Design the left side plate of a tracked robot, which holds one drive motor and five wheel axles; 3,000 are needed a year, plus as many mirrored ones, without a second set of tools. With x from the middle of the deck toward the rear and z from the floor, the deck's underside is at z 108, and its four M3 screws stand at x ±31.5 and ±61, 7 mm inboard of the plate's inner face. The motor's axis is at x -30.5, z 77.5, with a 7 mm boss 2.5 mm high and two M3 threads 17 mm apart, level with the axis. M3 wheel bolts pass at z 28.5, x -60, -6, 48 and 106; a fifth, at x -112.1, z 61, must adjust 2.5 mm each way along x. Objects 15 mm high pass underneath. A jammed track pulls 38 N on the motor shaft, 32 mm outside the plate, and 71 N on the fifth bolt or 75 N on the rear one, 27 mm outside.

The overhung pulls bend the plate out of its plane, so it is 2.5 mm 5052 aluminium, which also matches the height of the motor's boss. A jam is estimated to stress its ends to 170 MPa, against a yield of 193 MPa, and that has to be tested.

It is laser-cut, and two tabs, each 47.5 mm long, fold inward under the deck. No hole has a front or back, so the same blank folded the other way gives the mirrored plate. The tab holes lie only 2.8 mm from the end of the bend, so they are drilled after folding, where the bend can't pull them out of shape or place.

The lower edge is at z 19, which leaves 4 mm over the tallest object. The motor's boss sits in a 7.5 mm hole and the bolts in 3.4 mm ones. The fifth bolt gets a slot with 5 mm of travel. Groups of slots and 2.5 mm holes are cut in the same pass.

The part in CadQuery (millimetres):

```python
"""Left plate. Its inner face lies on y = 0."""

import cadquery as cq

SHEET = 2
PLATE_T, PLATE_BEND_R = 2.5, 2.5  # the side plates
M3_CLEAR = 3.4
DECK_Z = 110
DECK_SCREW_X, DECK_SCREW_Y = (-61, -31.5, 31.5, 61), 67.5
PLATE_OUT = 77
PLATE_IN = PLATE_OUT - PLATE_T
PLATE_TOP, PLATE_BOTTOM = DECK_Z - SHEET, 19
PLATE_BEND_Z = PLATE_TOP - PLATE_T - PLATE_BEND_R
TOWER_X, TAB_GAP, TAB_W, TAB_RELIEF = 70, 45, 9.5, 0.5
PLATE_CORNERS = (  # x, z, radius; from the front of the tower round the bottom to its rear
    (-TOWER_X, 80, 9), (-128, 64.5, 7.5), (-69.5, PLATE_BOTTOM, 12), (115.5, PLATE_BOTTOM, 8), (115.5, 38, 10), (TOWER_X, 50.5, 17))
VENT_X, VENT_Z, VENT_PITCH, VENT_SLOT, VENT_ANGLE = (-75.5, -27, 25.5), 50.5, 7.8, (14.5, 3), 102
GRID_AT, GRID_PITCH, GRID_COUNT, GRID_D = (15.5, 83.5), 7.6, (6, 2), 2.5
SPARE_HOLE = (104, 36)
AXLE_Z = 28.5
IDLER = (-112.1, 61)  # set out until the track is just taut at its tightest point
IDLER_TRAVEL = 2.5  # each way in a slot between two washers: 9 mm of track in all, which is more than one link
GROUND_WHEELS = [(x, AXLE_Z) for x in (-60, -6, 48, 106)]
SPROCKET = (-30.5, 77.5)
BOSS_HOLE = 7.5
MOTOR_PITCH = 17
SPARE_PITCH, SPARE_DROP = 31, 7  # two spare holes beside the motor


def plate_sketch():
    """The upright part of a side plate, in the chassis' x and z."""
    start = (-TOWER_X, PLATE_BEND_Z)
    plate = cq.Sketch().polygon([start, *[corner[:2] for corner in PLATE_CORNERS], (TOWER_X, PLATE_BEND_Z), start])
    for x, z, radius in PLATE_CORNERS:
        plate = plate.reset().vertices(cq.selectors.NearestToPointSelector((x, z, 0))).fillet(radius)

    motor_holes = [
        (SPROCKET[0] + way * pitch / 2, SPROCKET[1] - drop)
        for way in (1, -1)
        for pitch, drop in ((MOTOR_PITCH, 0), (SPARE_PITCH, SPARE_DROP))
    ]
    vents = [(x + i * VENT_PITCH, VENT_Z) for x in VENT_X for i in (-1, 0, 1)]
    columns, rows = GRID_COUNT
    grid = [
        (GRID_AT[0] + (i - (columns - 1) / 2) * GRID_PITCH, GRID_AT[1] + (j - (rows - 1) / 2) * GRID_PITCH)
        for i in range(columns)
        for j in range(rows)
    ]
    return (
        plate.reset()
        .push([(0, PLATE_BEND_Z)]).rect(TAB_GAP, 2 * TAB_RELIEF, mode="s").reset()
        .push(GROUND_WHEELS).circle(M3_CLEAR / 2, mode="s").reset()
        .push([IDLER]).slot(2 * IDLER_TRAVEL, M3_CLEAR, mode="s").reset()
        .push([SPROCKET]).circle(BOSS_HOLE / 2, mode="s").reset()
        .push(motor_holes).circle(M3_CLEAR / 2, mode="s").reset()
        .push(vents).slot(VENT_SLOT[0] - VENT_SLOT[1], VENT_SLOT[1], angle=VENT_ANGLE, mode="s").reset()
        .push(grid + [SPARE_HOLE]).circle(GRID_D / 2, mode="s").reset()
    )


TAB_L = TOWER_X - TAB_GAP / 2
TAB_X = [end * (TOWER_X - TAB_L / 2) for end in (1, -1)]
TAB_HOLES = [(x, PLATE_IN - DECK_SCREW_Y) for x in DECK_SCREW_X]


def tab_sketch():
    """Both tabs, from the end of their bend toward +y."""
    return (
        cq.Sketch()
        .push([(x, TAB_W / 2) for x in TAB_X]).rect(TAB_L, TAB_W).reset()
        .vertices(">Y").fillet(PLATE_T / 2).reset()
    )


plate = cq.Workplane("XZ").placeSketch(plate_sketch()).extrude(PLATE_T)
bends = (
    cq.Workplane("XY", origin=(0, 0, PLATE_BEND_Z))
    .pushPoints([(x, -PLATE_T / 2) for x in TAB_X])
    .rect(TAB_L, PLATE_T)
    .revolve(90, (0, PLATE_BEND_R, 0), (-1, PLATE_BEND_R, 0))
)
tabs = (
    cq.Workplane("XY", origin=(0, PLATE_BEND_R, PLATE_TOP - PLATE_T))
    .placeSketch(tab_sketch())
    .extrude(PLATE_T)
)
screw_holes = (
    cq.Workplane("XY", origin=(0, 0, PLATE_TOP))
    .pushPoints(TAB_HOLES)
    .circle(M3_CLEAR / 2)
    .extrude(-PLATE_T)
)

result = plate.union(bends).union(tabs).cut(screw_holes)
```
